At each corner of a washing robot a fender's pivot hangs under a 3 mm aluminium deck, and needs a stiff path back to the chassis wall. With the robot's centre as datum (x across, y up), the pivot's M8 screw stands at (345, 172), the chassis wall at x 205, and two M5 screws into its flange at (191, 150) and (191, 194). The fender puts 8.9 N m on the pivot, bending the deck along x. On top of the deck a nut, 30 mm across its flats, is tightened at (252, 140), where its corners swing up to y 157.3, and a sensor reaches up to y 155. Left and right corners mirror each other; 600 a year, in a wet bay.

A 30 mm strip of the 3 mm deck, less the screw's hole, would see 8,900 / 32.4 mm³ = 275 MPa, which is more than soft sheet stands. An 8 mm plate of 6061 on top, its arm 26 mm wide, sees 8,900 / 188 mm³ = 47 MPa there.

The sensor ends 17 mm from the pivot's line, and the arm of the brace passes it by 4 mm. The nut's corners, though, swing to 14.7 mm from that line, and would strike an arm 30 mm wide by 0.3 mm. At 26 mm, with 12 mm radii at its tip, the arm clears them by 1.7 mm. Toward the chassis it widens to 60 mm, to take both M5 screws, and it crosses the wall, on which it can bear.

The outline is laser-cut and the three holes are drilled. It is symmetrical about its long axis, so one piece fits all four corners.

The part in CadQuery (millimetres):

```python
"""Arm brace. It carries the fender's moment from the pivot to the chassis wall."""

import cadquery as cq

BRACE_Y, BRACE_W, BRACE_T = (150, 194), 26, 8  # an arm 30 wide would meet the corners of the turning nut
DECK_SCREW_X = 191
PIVOT = (345, 172)


def brace_outline():
    """The brace without its holes, each pair of corners rounded by its own radius."""
    (x, y), half, root = PIVOT, BRACE_W / 2, (BRACE_Y[1] - BRACE_Y[0]) / 2 + 8
    side = [(DECK_SCREW_X - 9, root, 6), (DECK_SCREW_X + 14, root, 10), (DECK_SCREW_X + 44, half, 20), (x + half, half, 12)]
    corners = [*((u, y - v) for u, v, r in side), *((u, y + v) for u, v, r in reversed(side))]
    body = cq.Workplane("XY").polyline(corners).close().extrude(BRACE_T)
    for u, v, r in side:
        body = body.edges("|Z").filter(lambda e: abs(e.Center().x - u) < 0.01).fillet(r)
    return body


result = (
    brace_outline()
    .faces(">Z")
    .workplane(origin=(0, 0, 0))
    .pushPoints([PIVOT])
    .hole(8.4)
    .faces(">Z")
    .workplane(origin=(0, 0, 0))
    .pushPoints([(DECK_SCREW_X, y) for y in BRACE_Y])
    .hole(5.5)
)
```
